Each propeller blade swings on one of these, so that it can fold for packing and pull itself straight in flight. Take the top face of the hub's post as datum. Stacked on it are a 0.3 mm washer, the blade root (4.5 mm thick, 5.2 mm bore), a spring washer squeezed to 0.7 mm, and a 2.5 mm clamp bar with a 5.1 mm hole, which rests on its own posts. The post has an M4 threaded hole, 9.5 mm deep. The blade must turn freely by 105° each way, and the part must not squeeze it.

At 5,000 rpm the blade pulls outward with about 1,170 N, centred 2.55 mm above the datum. Rain and pesticide reach the joint. Owners change blades with a hand key. We need 160,000 a year.

The stack adds up to 8.0 mm, so this is a shoulder screw with a shoulder 8 mm long. It tightens against the post, while the spring washer alone sets the blade's friction. The shoulder is 5 mm across, which leaves 0.2 mm of play in the blade.

The post and the clamp bar share the pull. By levers, the post's end takes 1,170 × 4.2 ÷ 6.75 = 730 N. The thinnest section is the 3 mm relief under the shoulder, where that gives 103 MPa in shear. The relief is 1 mm long and lets the shoulder seat flat; the M4 end is 5.5 mm long, relief included. Nothing in the screw's shape keeps this short thread from shaking loose, and a loose screw can throw its blade. So it goes in with medium-strength thread-locking compound, fresh at every blade change; a hand key still undoes it. The compound goes on the thread only, so that the blade stays free to turn, and cures for a day before flight. The owner's handbook has to say so.

A 9 mm head covers the bar's hole, with a 3 mm hexagon socket 2 mm deep. At 160,000 a year the screw is cold-headed from 304 stainless wire, its relief turned and its thread rolled, which wastes little metal and resists the spray.

The part in CadQuery (millimetres):

```python
"""Pivot screw. z = 0 is the underside of its head; the post's top face, the brief's datum, lies at z = -8."""

import math

import cadquery as cq

PIVOT_D = 5
PIVOT_SHOULDER = 8
PIVOT_THREAD = 5.5  # goes in with medium-strength thread-locking compound, fresh at every blade change
PIVOT_RELIEF = (3, 1)
PIVOT_HEAD, PIVOT_SOCKET = [(4.5, 0), (4.5, 2), (3.8, 2.8), (0, 2.8)], (3, 2)
PIVOT_SCREW = (PIVOT_D, PIVOT_SHOULDER, 4, PIVOT_THREAD, PIVOT_RELIEF)  # shoulder and its length, thread and its length, relief


def make_shoulder_screw(d, shoulder, size, length, relief):
    tip, neck = -shoulder - length, -shoulder - relief[1]
    screw = (
        cq.Workplane("XZ")
        .polyline([(0, tip), (size / 2 - 0.4, tip), (size / 2, tip + 0.4), (size / 2, neck), (relief[0] / 2, neck), (relief[0] / 2, -shoulder), (d / 2, -shoulder), (d / 2, 0), *PIVOT_HEAD])
        .close()
        .revolve(360, (0, 0), (0, 1))
    )
    socket = (
        cq.Workplane("XY", origin=(0, 0, PIVOT_HEAD[-1][1]))
        .polygon(6, PIVOT_SOCKET[0] / math.cos(math.pi / 6))
        .extrude(-PIVOT_SOCKET[1])
    )
    return screw.cut(socket)


result = make_shoulder_screw(*PIVOT_SCREW)
```
